- Job: catch and hold an SC fibre plug in the port of a pluggable module.
- Datum: the fibre axis; x rearward from the module's stop face; mm.
- Plug (IEC 61754-4): housing passes between faces 6.9 apart; catches 5.5 apart and 4.0 high hold its ridges at x -11.5.
- Receptacle: 4.6 diameter through the middle, with a flange whose front face is at x -2.1.
- Housing slot: 10.3 wide, from x -3.7 back to the flange, roof 3.7 above the axis. Ribs 9.1 apart stand in front of it.
- Room for the catches to spread: 10.2 wide, forward to x -13.4.
- Load: 40 N pull on the plug; each insertion and removal spreads the catches by up to 0.7 a side.
- 0 to 70 °C.
- 200,000 a year.

Snapping arms and a stiff root in one cheap piece suggest injection moulding, in unfilled PEI.

The root is a plate 10 x 7.2 x 1.6 mm with a 4.7 mm hole for the receptacle. It overlaps each rib by 0.45 mm, close beside the arms, so the pull hardly bends it.

The arms taper from 0.85 mm at the root to 0.7 mm at the catch, which spreads the bending along them. Spreading 0.7 mm over 7.5 mm strains the root by at most 1.5 x 0.85 x 0.7 / 7.5² = 1.6%. That is too much for PBT with 30% glass, which bears only about 1% when flexed again and again, so arms of it might crack in use. Hence the unfilled PEI: at 3200 MPa stiffness, 1.6% makes about 51 MPa there, half its yield stress of some 105 MPa. It is dearer and needs a mould at some 150 °C, but a clip takes only 0.18 g. The arms still need a cycling test; a 0.3 mm radius eases the inner corner. PEI is only about a third as stiff as the filled PBT, so the hold needs a 40 N pull test too: each arm's 20 N acts 0.7 mm inside the arm's middle, and with a second moment of area of 0.16 mm⁴ would spread the catch by 20 x 0.7 x 7.5² / (2 x 3200 x 0.16) = 0.8 mm, more than its 0.7 mm depth, if friction on the plug's ridge did not hold it. To keep the catch from sliding outward takes 1.5 x 20 x 0.7 / 7.5 = 2.8 N across the ridge, a friction of 0.14; dry plastics give about 0.2, so the margin is thin. At 20 N per arm the section by the catch sees about 50 MPa.

Sloped tips let the plug push the hooks apart. The gate sits in a recess 0.4 mm deep, so its stub cannot touch the slot's roof.

The model, in OpenSCAD:

```openscad
// SC clip, moulded in unfilled PEI.

$fn = 96;

HOLDER_D = 4.6;
HOOK_TIP = -12.8;
HOOK_CATCH = -11.5;
HOOK_GAP = 5.5;
HOOK_W = 4.0;
PLAY = 0.05;
SEAT_DRAFT = 0.5;
EDGE_R = 0.2;
RUN = 0.1;
CLIP_X = -3.7;
CLIP_W = 10.0;
CLIP_H = 7.2;
ARM_GAP = 6.9;
ARM_T = 0.85;
ARM_END_T = 0.7;
ARM_TIP_T = 0.5;
ARM_ROOT = 0.3;
GATE_W = 2.4;
GATE_SINK = 0.4;
GATE_DRAFT = 30;
FLANGE_X = -2.1;

inner = ARM_GAP / 2;
outer = ARM_GAP / 2 + ARM_T;
root = CLIP_X + RUN;
mid_x = (CLIP_X + FLANGE_X) / 2;

// Widest at mid-height, drafted towards the top and the bottom
module body() {
    length = FLANGE_X - CLIP_X;
    inset = CLIP_H / 2 * tan(SEAT_DRAFT);
    translate([mid_x, 0, 0])
        hull()
            for (m = [0, 1])
                mirror([0, 0, m])
                    linear_extrude(CLIP_H / 2, scale = [1 - 2 * inset / length, 1 - 2 * inset / CLIP_W])
                        square([length, CLIP_W], center = true);
}

module arm() {
    lean = atan(2);  // slope of the root's gusset
    steps = 16;
    fillet_x = root - ARM_ROOT - ARM_ROOT * tan(lean / 2);
    fillet_y = inner - ARM_ROOT;
    linear_extrude(HOOK_W, center = true)
        polygon(concat(
            [
                [root, inner - 2 * ARM_ROOT],
                [root, outer],
                [HOOK_CATCH, inner + ARM_END_T],
                [HOOK_TIP, inner + ARM_TIP_T],
                [HOOK_TIP, inner],
                [HOOK_CATCH - 0.3, HOOK_GAP / 2],
                [HOOK_CATCH, HOOK_GAP / 2],
                [HOOK_CATCH, inner]
            ],
            [
                for (i = [0 : steps])
                    let (a = 90 - lean * i / steps)
                    [fillet_x + ARM_ROOT * cos(a), fillet_y + ARM_ROOT * sin(a)]
            ]
        ));
}

module holder() {
    translate([FLANGE_X, 0, 0])
        rotate([0, 90, 0])
            cylinder(h = CLIP_W, r = HOLDER_D / 2 + PLAY, center = true);
}

// Recess that keeps the gate's vestige off the housing slot's roof
module recess() {
    over = 1;  // the cutter's rise above the top face
    floor_y = GATE_W / 2 - GATE_SINK * tan(GATE_DRAFT);
    over_y = GATE_W / 2 + over * tan(GATE_DRAFT);
    translate([mid_x, 0, CLIP_H / 2])
        rotate([90, 0, 90])
            linear_extrude(FLANGE_X - CLIP_X + 2, center = true)
                offset(r = EDGE_R)
                    offset(delta = -EDGE_R)
                        polygon([
                            [-floor_y, -GATE_SINK],
                            [floor_y, -GATE_SINK],
                            [over_y, over],
                            [-over_y, over]
                        ]);
}

difference() {
    union() {
        body();
        arm();
        mirror([0, 1, 0]) arm();
    }
    holder();
    recess();
}
```
